- Upper housing of a DIN rail surge protector, 30,000 a year. A plug-in spark gap stands in its middle, with two wire terminals at each end.
- Datum: unit's middle; x lengthwise, y across, heights above the rail's face, in mm.
- Plug: 44.3 long, landing at 14.8. Ribs 2.4 wide at y 8.9 reach x ±23.1 and down to 19.5.
- Through the landing pass blades 11 x 1.5 (x ±15.75, y -6.8), a 4 x 2 coding pin (10.8, 9.6) and a 2 mm square sensing pin (-6.4, 13.8).
- Terminals at x ±34.5, y ±8.9: wire mouths 9 wide, from 5.5 to 14.2. Screw heads, 9.5 across, rise to 39.4 and stay captive. Comb forks 12 x 2 lie on copper saddles at 31.7.
- The floor insert, 32.8 wide with ten side barbs, is loaded from above.
- On it lie the remote-signal board, whose top is at 2 and whose 2.2 hole at (9.5, 6.5) takes a post of the shell, and the contacts, whose rivet heads at (±7.3, -6.8) reach 8.2. At each terminal a clamp cage, 13 wide, rises 8.4 to press the wire on the contact's tongue.
- Pulling the plug lifts the contacts with up to 130 N.
- Limits: 36 wide, 110 long; IP20; -40 to 80 °C.

The shell must cover live metal, guide the plug and hold the contacts down, yet drop over an insert that is already loaded. It is therefore open below, and its end walls stop 8 mm above the rail's face. That line crosses the wire mouths, so shell and insert each form part of every funnel.

PBT-GF30 V0 takes up little water, so fits and insulation stay steady. It is injection moulded with four slides, for the end openings and the side windows. The side walls are 1.2 mm at the foot and thicken upward with the draft.

- **Screw wells:** the 6.8 mm bore passes a driver but stops the 9.5 mm head.
- **Fork slots:** 12.6 mm wide, leaving 2.2 mm above the saddle for a 2 mm fork.
- **Plug grooves:** both lie at y 8.9, so a reversed plug cannot enter.
- **Inner ribs:** some stand 0.15 mm above the contacts' rivets and the saddles. They pass the plug's pull to ten snap windows, on average 130 / 10 = 13 N each.

The part in CadQuery (millimetres):

```python
"""Shell. Here z starts at the rail's back, 7.5 below the rail's face."""

import cadquery as cq

SIDES = (-1, 1)
DRAFT = 0.5
WALL, BLEND = 1.2, 0.25
RAIL_H = 7.5
RECESS_X, HOOK_X, FOOT_Z, BELLY_Z = 17.75, 15.5, 2, 4.9
HOOK = [(-HOOK_X, FOOT_Z), (-HOOK_X, 5.4), (-16.4, 6.1), (-RECESS_X, 6.6), (-RECESS_X, RAIL_H)]
MODULE = 17.8
END_X, SHOULDER_Z = 45, 51.9
POCKET_X, POCKET_Z = 22.3, 22.3
SEAM_Z = 15.5
ROOM_X = 42.8
ROOM_Y = 16.6
FLOOR_Z = RAIL_H + WALL
CEILING_Z = POCKET_Z - WALL
BASE_SNAPS = [(0, 4.5, 11.8), *[(s * 25.4, 3.5, 11.8) for s in SIDES], *[(s * 42.1, 1.7, 10.9) for s in SIDES]]  # x, width, sill
SNAP_H = 2.6
MARKER_AT, MARKER_W = (41.8, 48.7), 6.3  # channel for clip-in markers
LABELS = [(-34.1, 8, 9.5, 7.6, 1.4), (34.6, 5.8, 14.2, 3, 1.45)]  # x, z, width, height, radius
FORK_SLOT_W, FORK_SLOT_Z = 12.6, (36.3, 41.4)  # takes a comb fork 12 x 2; its upper edge lies under the overhang
GUIDE_Y, GUIDE_W, GUIDE_X, GUIDE_Z = MODULE / 2, 2.4, 23.1, 27  # off-centre ribs on the plug, grooves in the pocket
TERMINAL_X, WELL_D = 34.5, 6.8
TERMINALS = [(sx * TERMINAL_X, sy * MODULE / 2) for sx in SIDES for sy in SIDES]
WIRE_Z = 13
OPENING = 8.7
CAGE_T = 2
CAGE_W = 9
CAGE_L = 9
CAGE_GUIDE = CAGE_W / 2 + CAGE_T + 0.05
BAR_T = 2.8
BAR_PLAY = 0.15
BAR_Z, BAR_TOP = FLOOR_Z + 0.4, WIRE_Z + OPENING + BAR_T
BRIDGE_X = TERMINAL_X - CAGE_L / 2 - 0.45
SADDLE_T = 1.8
SADDLE_H = 14.7
SADDLE_X = TERMINAL_X - BRIDGE_X + SADDLE_T
HEAD_D = 9.5
HEAD_H = 3.5
SCREW_LIFT = 2 * CAGE_T + 0.2  # lets the screw run out of the open cage before its head can jack the shell off
WELL_Z = BAR_TOP + SADDLE_H + HEAD_H + SCREW_LIFT
BLADE_X = 15.75
BLADE_Y = -6.8
BLADE_W = 11
BLADE_T = 1.5
SOCKET_T = 1
RIVET_X = 7.3
RIVET_HEAD = (5.25, 1.8)
RIVET_GRIP = BAR_T + 2 * SOCKET_T
GRIP_X = 21.1
KEY_AT = (10.8, 8.6)
KEY = 4
PIVOT_X = -6.4
PIN_Y = 13.8
PIN_W = 2
PIN_SPRING_Z = (11.2, 16.2)
REMOTE_Y = 7.6
REMOTE_T = 0.8
POST_AT, POST_HOLE = (9.5, 6.5), 2.2
REMOTE_TOP = FLOOR_Z + REMOTE_T


def block(x, y, z, taper=DRAFT):
    """A box between limits, drafted from the first limit to the second in z."""
    start, end = z
    root = cq.Plane(origin=(sum(x) / 2, sum(y) / 2, start), xDir=(1, 0, 0), normal=(0, 0, end - start))
    return cq.Workplane(root).rect(abs(x[1] - x[0]), abs(y[1] - y[0])).extrude(abs(end - start), taper=taper)


def box(x, y, z):
    return block(x, y, z, taper=0)


def peg(start, d, length, taper=DRAFT):
    """A round peg that hangs down from its start."""
    root = cq.Plane(origin=start, xDir=(1, 0, 0), normal=(0, 0, -1))
    return cq.Workplane(root).circle(d / 2).extrude(length, taper=taper)


def around(middle, size):
    return middle - size / 2, middle + size / 2


def both(half):
    return -half, half


def mirrored(points):
    return [(-x, z) for x, z in reversed(points)]


def base_profile():
    """The side view that shell and insert share."""
    heel = [(34.2, FOOT_Z), (42, 3), (END_X, 8.2)]
    end = [(END_X, 35.3), (END_X - 0.9, 36.1), (END_X - 0.9, 40.6), (END_X, 41.4), (END_X, 46.9)]
    tower = [*heel, *end, (40, SHOULDER_Z), (23.4, SHOULDER_Z), (POCKET_X + 0.25, 46.6), (POCKET_X, POCKET_Z)]
    side = cq.Workplane("XZ", origin=(0, MODULE, 0))
    # the belly that dips into the rail
    belly = side.pushPoints([(0, 24.5)]).circle(20.5).extrude(2 * MODULE)
    belly = belly.intersect(box(both(RECESS_X), both(MODULE), (BELLY_Z, FLOOR_Z)))
    # finger scoops
    scoops = side.pushPoints([(s * 22.3, 55.3) for s in SIDES]).circle(6.1).extrude(2 * MODULE)
    return (
        cq.Workplane("XZ", origin=(0, MODULE, 0))
        .polyline([(RECESS_X, RAIL_H), (RECESS_X + 0.06, FOOT_Z), *tower, *mirrored(tower), *HOOK])
        .close()
        .extrude(2 * MODULE)
        .union(belly)
        .cut(scoops)
        .edges("|Y")
        .filter(lambda e: abs(e.Center().x) > 40 and e.Center().z < 10)
        .fillet(2)
        .edges("|Y")
        .filter(lambda e: abs(e.Center().x) < 30 and (e.Center().z > 49 or e.Center().z < 3))
        .fillet(0.5)
    )


def wire_entry():
    """A funnel, partly in the shell and partly in the insert."""
    throat = (CAGE_W / 2, WIRE_Z, WIRE_Z + OPENING, 1.9)  # its straight length keeps a finger off the tongue
    sections = []
    for x, half, low, high, corner in ((ROOM_X - 0.2, *throat), (ROOM_X + 0.6, *throat), (END_X + 0.05, 5.85, 12.4, 24.3, 0.5)):
        edge = [(half - corner, low), (half, low + corner), (half, high)]
        sections.append(cq.Wire.makePolygon([cq.Vector(x, y, z) for y, z in edge + mirrored(edge)], close=True))
    return cq.Workplane(obj=cq.Solid.makeLoft(sections, True))


def shell_room():
    """The inside of the shell, before its ribs."""
    wall_x = POCKET_X + WALL - 0.05
    half = [(50, 0), (50, SEAM_Z), (ROOM_X, SEAM_Z), (ROOM_X - 0.3, 45), (37, SHOULDER_Z - 1.4), (28.1, SHOULDER_Z - 1.4),
            (26, 48.6), (wall_x + 0.75, 47.9), (wall_x + 0.25, 46), (wall_x, CEILING_Z + 0.6), (wall_x - 0.4, CEILING_Z)]
    side = cq.Workplane("XZ", origin=(0, MODULE, 0)).polyline(half + mirrored(half)).close().extrude(2 * MODULE)
    return block(both(55), both(ROOM_Y), (0, SHOULDER_Z)).intersect(side)


hollow = shell_room()
for x, y in TERMINALS:  # wells, narrower than the screw heads that they keep captive
    hollow = hollow.cut(peg((x, y, SHOULDER_Z), WELL_D + 2 * WALL, SHOULDER_Z - WELL_Z))
for s in SIDES:
    for wall, edge, low in ((POCKET_X, TERMINAL_X - HEAD_D / 2 - 0.3, SADDLE_H), (POCKET_X, TERMINAL_X - SADDLE_X, BAR_PLAY),
                            (END_X, TERMINAL_X + SADDLE_X, BAR_PLAY)):  # ribs over and beside the saddle
        for y in (0, *both(MODULE / 2)):
            hollow = hollow.cut(block((s * wall, s * edge), around(y, 1.5), (SHOULDER_Z, BAR_TOP + low)))
    # holds saddle and bar down
    hollow = hollow.cut(block((s * 23, s * 44), both(0.8), (SHOULDER_Z, BAR_TOP + SADDLE_H + BAR_PLAY)))
    hollow = hollow.cut(block(around(s * RIVET_X, WALL), around(BLADE_Y, 6), (CEILING_Z, BAR_Z + RIVET_GRIP + RIVET_HEAD[1] + BAR_PLAY)))
    hollow = hollow.cut(block((s * POCKET_X, s * (GUIDE_X + 0.4 + WALL)), around(GUIDE_Y, GUIDE_W + 3), (SHOULDER_Z, GUIDE_Z - 1.5)))
    # keeps strands from the remote board
    hollow = hollow.cut(block(around(s * POCKET_X, WALL), around(REMOTE_Y, 14), (CEILING_Z, REMOTE_TOP + 0.3)))
    for x in around(s * TERMINAL_X, 6):  # outer cage guides
        for side in SIDES:
            hollow = hollow.cut(block(around(x, 1.6), (side * (MODULE / 2 + CAGE_GUIDE), side * MODULE), (SHOULDER_Z, SEAM_Z)))
    hollow = hollow.cut(block(around(PIVOT_X + s * (PIN_W / 2 + 0.65), 1), (PIN_Y - 5, PIN_Y - 2), (CEILING_Z, PIN_SPRING_Z[1] + 0.5)))
# locates the remote board
hollow = hollow.cut(block(around(POST_AT[0], 5), around(POST_AT[1], 2.3), (CEILING_Z, REMOTE_TOP + 0.3)))
hollow = hollow.cut(peg((*POST_AT, REMOTE_TOP + 0.3), POST_HOLE - 0.2, 1.3, taper=5))

shell = (
    base_profile()
    .edges()
    .filter(lambda e: abs(e.Center().y) > 1 and e.Center().z > FLOOR_Z)
    .fillet(BLEND)
    .cut(hollow)
)
funnel = wire_entry()
for x, y in TERMINALS:
    shell = shell.cut(funnel.rotate((0, 0, 0), (0, 0, 1), 0 if x > 0 else 180).translate((0, y, 0)))
for x, y in TERMINALS:
    sx, sy = x / TERMINAL_X, 2 * y / MODULE
    shell = shell.cut(peg((x, y, SHOULDER_Z), WELL_D, SHOULDER_Z - WELL_Z))
    shell = shell.cut(box((x + sx * SADDLE_X, sx * END_X), around(y, FORK_SLOT_W), FORK_SLOT_Z))
    chamfer_face = cq.Plane(origin=(sx * MARKER_AT[0], sy * MODULE, MARKER_AT[1]), xDir=(sx, 0, 1), normal=(0, -sy, 0))
    for depth, u, width in ((0.05, 0, MARKER_W), *[(0.85, s * (MARKER_W - 1.8) / 2, 1.8) for s in SIDES]):
        channel = cq.Workplane(chamfer_face).center(2 - depth, u).rect(4, width).extrude(MODULE, taper=DRAFT)
        shell = shell.cut(channel)
for s in SIDES:
    for x, width, sill in BASE_SNAPS:
        shell = shell.cut(box(around(x, width), (s * 16, s * MODULE), (sill, sill + SNAP_H)))
    shell = shell.cut(box(around(s * BLADE_X, BLADE_T + 0.8), around(BLADE_Y, BLADE_W + 0.4), (POCKET_Z, CEILING_Z)))
    shell = shell.cut(block((s * GRIP_X, s * (GUIDE_X + 0.4)), around(GUIDE_Y, GUIDE_W + 0.7), (SHOULDER_Z, GUIDE_Z - 0.3)))
shell = shell.cut(box(around(PIVOT_X, PIN_W + 0.3), around(PIN_Y, PIN_W + 0.3), (POCKET_Z, CEILING_Z)))
shell = shell.cut(box(around(KEY_AT[0], KEY + 0.8), around(KEY_AT[1] + KEY / 4, KEY / 2 + 0.8), (POCKET_Z, CEILING_Z)))
for x, z, width, height, radius in LABELS:
    label = cq.Sketch().rect(width, height).vertices().fillet(radius)
    shell = shell.cut(cq.Workplane("XZ", origin=(x, -MODULE, z)).placeSketch(label).extrude(-0.2))

result = shell
```
